This arm carries a folding quadcopter's right front motor and swings 103 degrees on an upright hinge, between two walls of the body.

Datum: the hinge axis and the seat the arm turns on. The rotor axis is parallel, 98.1 mm out; the motor's 18.6 mm rim sits 3.3 mm up. Below the rim come a spigot, 15 x 1.2 mm, three M1.6 screws at 5.6 mm radius and a 6 mm shaft clip.

In the hinge are a 5 mm shaft; a cam 7.9 mm across, 1.0 mm up, with four keys reaching 4.45 mm (three 1.4 mm wide; one 2, 29 degrees clockwise of the beam from above); and an 8.23 mm bush from 9.2 to 10.5 mm. A spring presses the arm down with 66 N.

Three 0.9 mm wires and a 0.8 mm coaxial lead pass from motor to body. A separate cover closes the underside. Thrust is 3.4 N, torque 0.06 N m. Outdoors, 0 to 40 °C; 300,000 a year.

Thrust tilts the hub with 3.4 x 98.1 = 334 N mm. It also lifts the hub, so the foot, 5.6 mm in radius, stays flat up to (66 - 3.4) x 5.6 = 350.

Glass-filled nylon, PA6-GF30, gives a stiff arm in one shot. The beam is a channel open below: the core draws straight, and the wires are laid in instead of threaded. It is 12.2 mm wide at the root and narrows toward the motor, with 1.1 mm over the channel; its sides are 2.0 at the widest line and thin to 1.3 just above the cover. Two bosses, 21 mm from the hinge and 14 from the rotor, take the cover's thread-forming screws.

The hinge bore starts at 8.15 mm and opens by 0.55 degrees a side, which leaves the bush about 0.1 mm of play. One wide slot among the four sets the cam's angle. It doesn't keep the cam from going in upside down, which would leave nothing to hold the arm at its stops: check that the cam's flat side is down before the spring goes in.

The wires leave by a gap beside the hub, under a 1.6 mm guard that also stiffens the arm there. The motor stands on a 1.2 mm floor with a 7 mm hole for its clip.

The part in build123d (millimetres):

```python
"""Right front arm."""

import math
from functools import cache
from build123d import *

PILOT = 1.4
SMALL_CLEAR = 2.0
SCREW_FLOOR = 1.2
FRONT_MOTOR, FRONT_LEAN = (117, -78, 46), 3
REAR_MOTOR, REAR_LEAN, REAR_NOD = (104, 128, 34), 5, 4
FRONT_HINGE, FRONT_FOLD = (26.5, -40, 47.4), 103
REAR_HINGE = (25.6, 70, 31)
REAR_SKEW = 24
ARM_WALL, POD_R, POD_SEAM, POD_DEPTH = 1.1, 9.3, 5.2, 11.4
FRONT_SEAM = 5.4
FRONT_BEAM = [(0, 6.1, 5.6, 4.6), (14, 6.1, 6.2, 4.6), (1, 5.2, 5, 4.6)]
POD_BLEND = [(11.6, 0, 0), (9.8, 0.2, 0.1), (8.2, 0.65, 0.3), (6.7, 1.35, 0.6), (5.2, 2.2, 0.9)]  # from the motor's axis, wider by, deeper by
CHANNEL_WALL, LID_T, LID_LEDGE = 1.9, 1.7, 0.35
LID_SCREWS = (21, 14)
LID_BOSS_D = 3.4
HUB_R, HUB_H, HUB_FLOOR, HUB_BORE = 5.7, 10.3, 1.0, 8.15
CAP_RECESS = HUB_BORE + 1.4
PIN_D = 5
CAM_R = 3.95
CAM_LUG_R = 4.45
CAM_LUGS = (2, 1.4, 1.4, 1.4)
HUB_CAP_Z = 10.8
HUB_PLAY = 0.1
CONE_LENGTH = 12.4
GUARD_R = 10.6
MOTOR_D = 19
SPIGOT_D = 15
SPIGOT_H = 1.2
MOTOR_SCREW_R = 5.6
PHASE_R = 5.85
SIDES = (1, -1)
CUT = Mode.SUBTRACT


def tan(degrees):
    return math.tan(math.radians(degrees))


def polar(r, degrees):
    return r * math.cos(math.radians(degrees)), r * math.sin(math.radians(degrees))


FRONT_PAD = Plane(FRONT_HINGE, (1, 0, -tan(FRONT_LEAN)), (tan(FRONT_LEAN), 0, 1))
_reach = FRONT_PAD.to_local_coords(Vector(FRONT_MOTOR))
FRONT_SWEEP, FRONT_LENGTH, FRONT_RISE = math.degrees(math.atan2(_reach.Y, _reach.X)), math.hypot(_reach.X, _reach.Y), _reach.Z
FRONT_POD = Pos(FRONT_LENGTH, 0, FRONT_RISE)
FRONT_SLOPE = math.degrees(math.atan2(FRONT_SEAM - FRONT_RISE + POD_SEAM, FRONT_LENGTH))
FRONT_SEAM_PLANE = Pos(0, 0, FRONT_SEAM) * Rot(0, FRONT_SLOPE, 0)
_x, _y = polar(1, -REAR_SKEW)
REAR_ARM = Plane(REAR_HINGE, (_x, _y, _y * tan(REAR_NOD) - _x * tan(REAR_LEAN)), (tan(REAR_LEAN), -tan(REAR_NOD), 1))
_reach = REAR_ARM.to_local_coords(Vector(REAR_MOTOR))
ACROSS_Y = Plane((0, 0, 0), (1, 0, 0), (0, -1, 0))  # u = x, v = z, normal toward -y
ACROSS_X = Plane((0, 0, 0), (0, 1, 0), (1, 0, 0))  # u = y, v = z, normal toward +x, along the beam


def whole(half):
    return list(half) + [(-u, v, r) for u, v, r in reversed(half) if u]


def rect(u0, u1, v0, v1, r=0):
    return [(u0, v0, r), (u1, v0, r), (u1, v1, r), (u0, v1, r)]


def normals(points):
    """The inward normal of the side that follows each corner."""
    pairs = list(zip(points, points[1:] + points[:1]))
    turn = math.copysign(1, sum(a[0] * b[1] - b[0] * a[1] for a, b in pairs))
    return [Vector(a[1] - b[1], b[0] - a[0]).normalized() * turn for a, b in pairs]


def inset(points, by):
    """The outline with its sides moved inward, all alike or each by its own amount."""
    ways, out = normals(points), []
    by = by if isinstance(by, list) else [by] * len(points)
    for k, (u, v, r) in enumerate(points):
        a, b, p, q = ways[k - 1], ways[k], by[k - 1], by[k]
        cross = a.X * b.Y - a.Y * b.X
        move = Vector(p * b.Y - q * a.Y, q * a.X - p * b.X) / cross if abs(cross) > 0.5 else (a + b) * ((p + q) / 2 / (1 + a.dot(b)))
        convex = math.copysign(1, b.dot(Vector(points[k - 1][0] - u, points[k - 1][1] - v)))
        out.append((u + move.X, v + move.Y, r and max(r - convex * (p + q) / 2 * math.sqrt(max(1 - a.dot(b), 0) / (1 + a.dot(b))), r / 4)))
    return out


def outline(points, plane=Plane.XY, at=0, flowing=False):
    """A closed wire; each corner is rounded from its rounding's length along both sides."""
    spots = [plane.from_local_coords((u, v, at)) for u, v, _ in points]
    ends, edges = [], []
    for k, (spot, (_, _, r)) in enumerate(zip(spots, points)):
        back, on = spots[k - 1] - spot, spots[(k + 1) % len(spots)] - spot
        r = min(r, *(w.length * (0.49 if points[j % len(points)][2] else 0.9) for w, j in ((back, k - 1), (on, k + 1))))
        ends.append((spot + back.normalized() * r, spot, spot + on.normalized() * r))
    for (a, corner, b), (c, _, _) in zip(ends, ends[1:] + ends[:1]):
        if (b - a).length > 1e-6:
            edges.append(Edge.make_bezier(a, corner, b) if flowing else Edge.make_tangent_arc(a, corner - a, b))
        edges.append(Edge.make_line(b, c))
    return Wire(edges)


def sketch(points, plane=Plane.XY, at=0):
    return Face(outline([(*p, 0)[:3] for p in points], plane, at))


def prism(points, z0, z1, plane=Plane.XY):
    return Solid.extrude(sketch(points, plane, z0), plane.z_dir * (z1 - z0))


def drafted(points, z0, z1, draft=1, plane=Plane.XY):
    """The outline at z0, drawn to z1 and narrowing on the way."""
    return Solid.make_loft([outline(points, plane, z0), outline(inset(points, abs(z1 - z0) * tan(draft)), plane, z1)], ruled=True)


def block(x0, x1, y0, y1, z0, z1):
    return prism(rect(x0, x1, y0, y1), z0, z1)


def post(u, v, z0, z1, d, draft=0, plane=Plane.XY):
    """A round pin of diameter d at z1, thickening toward its root at z0."""
    root = Plane(plane.from_local_coords((u, v, z0)), plane.x_dir, plane.z_dir * math.copysign(1, z1 - z0))
    h = abs(z1 - z0)
    return Solid.make_cone(d / 2 + h * tan(draft), d / 2, h, root) if draft else Solid.make_cylinder(d / 2, h, root)


def turned(points):
    """A profile (radius, z, rounding) turned about z."""
    return Solid.revolve(sketch(points, Plane.XZ), 360, Axis.Z)


def sector(r0, r1, a0, a1, z0, z1):
    return Solid.revolve(sketch(rect(r0, r1, z0, z1), Plane.XZ), a1 - a0, Axis.Z).rotate(Axis.Z, a0)


def evenly(rows, count):
    """Sections at even steps, on curves that pass through the given rows without overshooting."""
    flat = [[n for p in points for n in p] for _, points in rows]
    steps = [b[0] - a[0] for a, b in zip(rows, rows[1:])]
    rates = [[(v - u) / h for u, v in zip(a, b)] for a, b, h in zip(flat, flat[1:], steps)]
    slopes = [rates[0], *([2 * p * q / (p + q) if p * q > 0 else 0 for p, q in zip(a, b)] for a, b in zip(rates, rates[1:])), rates[-1]]
    out = []
    for i in range(count):
        at = rows[0][0] + i * sum(steps) / (count - 1)
        k = max(j for j in range(len(steps)) if j == 0 or at > rows[j][0])
        t, h = (at - rows[k][0]) / steps[k], steps[k]
        n = [(1 + 2 * t) * (1 - t) ** 2 * a + t * (1 - t) ** 2 * h * p + t * t * (3 - 2 * t) * b + t * t * (t - 1) * h * q for a, b, p, q in zip(flat[k], flat[k + 1], slopes[k], slopes[k + 1])]
        out.append((at, list(zip(n[::3], n[1::3], n[2::3]))))
    return out


def skin(rows, wall=0, along="z", smooth=0, past=(0, 0), flowing=True):
    """A loft through (place, outline) rows; with a wall, the room inside it. past lengthens or shortens its two ends."""
    def between(a, b, by):
        t = by / (b[0] - a[0])
        return a[0] + by, [(p[0] + (q[0] - p[0]) * t, p[1] + (q[1] - p[1]) * t, p[2]) for p, q in zip(a[1], b[1])]

    rows = evenly(rows, smooth) if smooth else list(rows)
    rows[0], rows[-1] = between(rows[0], rows[1], -past[0]), between(rows[-1], rows[-2], past[1])
    if wall:
        inner = []
        for k, (at, points) in enumerate(rows):
            (a0, a), (b0, b), n = rows[max(k - 1, 0)], rows[min(k + 1, len(rows) - 1)], len(points)
            shift = [Vector(*(b[j][i] + b[(j + 1) % n][i] - a[j][i] - a[(j + 1) % n][i] for i in (0, 1))) / 2 for j in range(n)]
            inner.append((at, inset(points, [wall * math.hypot(1, s.dot(w) / (b0 - a0)) for s, w in zip(shift, normals(points))])))
        rows = inner
    plane, way = {"x": (ACROSS_X, 1), "y": (ACROSS_Y, -1), "z": (Plane.XY, 1)}[along]
    return Solid.make_loft([outline(points, plane, way * at, flowing) for at, points in rows], ruled=not smooth)


def shape_of(make):
    """Builds a piece once, and hands out its solid."""
    @cache
    def made(*words):
        solids = make(*words).solids()
        return solids[0] if len(solids) == 1 else Compound(solids)
    return made


def beam_rows(rows, length):
    return [(length if k == len(rows) - 1 else x, *sizes) for k, (x, *sizes) in enumerate(rows)]


def beam(rows, length):
    (x0, *root), (x1, *tip) = beam_rows(rows, length)[-2:]
    sizes = lambda x: [a + (b - a) * (x - x0) / (x1 - x0) for a, b in zip(root, tip)]
    blend = [(length - back, half + wider, up, down + deeper) for back, wider, deeper in POD_BLEND for half, up, down in [sizes(length - back)]]
    return skin([(x, whole([(half - 0.8, up, 3.6), (half, 0, 0), (half - 0.9, -down, 2.8)])) for x, half, up, down in rows[:-1] + blend], along="x")


def channel(rows, length, wall=1):
    """The wire way, open to the underside; with less than the full wall it reaches into the wall."""
    return skin([(x, whole([(half - wall * CHANNEL_WALL - 0.2, up - wall * ARM_WALL, 2.4), (half - wall * CHANNEL_WALL, -9, 0)])) for x, half, up, _ in beam_rows(rows, length)], along="x")


def lid_level(rows):
    return LID_T - rows[0][3]


def lid_room(rows, length, play=0):
    """The rebate under the channel, which the cover fills."""
    return prism([(x, s * (half - CHANNEL_WALL + LID_LEDGE - play), 0) for s in SIDES for x, half, _, _ in beam_rows(rows, length)[::s]], -12, lid_level(rows))


def pod():
    """The bowl under a motor."""
    return turned([(0, 0, 0), (POD_R - 0.15, 0, 0), (POD_R, -POD_SEAM + 0.7, 0), (POD_R, -POD_SEAM - 0.8, 0), (POD_R - 1.2, -POD_DEPTH, 1.9), (0, -POD_DEPTH, 0)])


POD_ROOM_R = 7.4


def pod_room(wall=1):
    return post(0, 0, -POD_DEPTH - 2, -(SPIGOT_H + SCREW_FLOOR * wall), 2 * (POD_ROOM_R + 0.6 * (1 - wall)), 0.6)


def motor_floor(wall=1):
    """What the channel leaves standing under the motor."""
    return post(0, 0, 4, -(SPIGOT_H + SCREW_FLOOR * wall), SPIGOT_D + 2.2 * wall, 1)


def lid_screws(seam, rows, length):
    """Where the cover's two screws pass its inner face."""
    return [Pos((seam * Pos(x, 0, lid_level(rows))).position) for x in (LID_SCREWS[0], length - LID_SCREWS[1])]


def lid_bosses(seam, rows, length):
    room = seam * (channel(rows, length, 0.5) & block(0, length, -9, 9, lid_level(rows), 9))
    return [(place * (post(0, 0, 10, -0.3, LID_BOSS_D, 0.6) - post(0, 0, -1, 6.2, PILOT - 0.08, 0.55))) & room for place in lid_screws(seam, rows, length)]


def bowl_level(seam, rows, length, play=0):
    """What belongs to the cover under a motor."""
    return seam * block(length - POD_BLEND[0][0] - 0.2 + play, length + 12, -12, 12, -20, lid_level(rows))


def motor_seat():
    holes = [post(*polar(MOTOR_SCREW_R, a), -3, 0, SMALL_CLEAR - 0.1) for a in (0, 120, 240)]
    return holes + [post(0, 0, 1, -SPIGOT_H, SPIGOT_D + 0.1), post(0, 0, 3, 0, MOTOR_D + 0.2, 10), post(0, 0, -3, 0, 7), prism(rect(-PHASE_R - 1.4, 0, -1.4, 1.4, 1.2), -3, 0)]


def cam_lugs(z0, z1, play=0, draft=0):
    """Four lugs, of which the wide one clocks the cam; with play and draft, their slots in the hub."""
    bars = [Rot(0, 0, 90 * k) * drafted(rect(CAM_R - 0.6, 6, -w / 2 - play / 2, w / 2 + play / 2), z0, z1, -draft) for k, w in enumerate(CAM_LUGS)]
    return [bar & post(0, 0, z1, z0, 2 * (CAM_LUG_R + play), draft) for bar in bars]


def hinge_bore(turn):
    """Takes the cartridge; four slots key the cam."""
    bore = post(0, 0, CONE_LENGTH + 1, HUB_FLOOR, HUB_BORE, 0.55) + cam_lugs(HUB_FLOOR, CONE_LENGTH + 0.5, 0.04, 0.55)
    bore += post(0, 0, CONE_LENGTH + 6, HUB_CAP_Z, HUB_BORE + 0.25) + post(0, 0, CONE_LENGTH + 6, CONE_LENGTH, CAP_RECESS, 1)
    return Rot(0, 0, turn) * (bore + post(0, 0, -0.5, 2, PIN_D + HUB_PLAY))


FRONT_CAM_TURN = -FRONT_FOLD / 2
FRONT_RUN = FRONT_LENGTH / math.cos(math.radians(FRONT_SLOPE)) - 0.3
COVER_START = HUB_R - 0.5
FRONT_LID = (FRONT_SEAM_PLANE, FRONT_BEAM, FRONT_RUN)


def front_room(wall=1):
    return [(FRONT_SEAM_PLANE * channel(FRONT_BEAM, FRONT_RUN, wall)) & (drafted(rect(COVER_START + 0.4 * wall, FRONT_LENGTH - 5, -9, 9), -14, 14, 0.6) - FRONT_POD * motor_floor(wall)), FRONT_POD * pod_room(wall)]


def front_wire_gap():
    return drafted(rect(COVER_START + 0.9, COVER_START + 4.3, 2, 8, 0.6), 4.8, -3, -0.6)


def front_lid_room(play=0):
    strip = FRONT_SEAM_PLANE * lid_room(FRONT_BEAM, FRONT_RUN, play) & block(COVER_START + 5.4 + play, 120, -12, 12, -20, 12)
    return strip + bowl_level(*FRONT_LID, 4 * play)


@cache
def front_skin():
    return ((FRONT_SEAM_PLANE * beam(FRONT_BEAM, FRONT_RUN)) & block(1, 120, -12, 12, -20, 14)) + FRONT_POD * pod()


def wire_guard():
    """Roofs the wires between arm and body, and stiffens the arm over their gap."""
    return FRONT_SEAM_PLANE * sector(HUB_R - 0.6, GUARD_R, 20, 95, 0, 1.6)


@shape_of
def make_front_arm():
    with BuildPart() as arm:
        revolve(sketch([(0, 0), (HUB_R - 0.1, 0), (HUB_R, FRONT_SEAM), (HUB_R - 0.15, HUB_H + 0.4, 0.4), (0, HUB_H + 0.4)], Plane.XZ), Axis.Z)
        add([front_skin() - front_lid_room(), wire_guard()])
        add(front_room() + [front_wire_gap(), hinge_bore(FRONT_CAM_TURN - FRONT_SWEEP)], mode=CUT)
        add([FRONT_POD * hole for hole in motor_seat()], mode=CUT)
        add(lid_bosses(*FRONT_LID))
    return arm.part


result = make_front_arm()
```
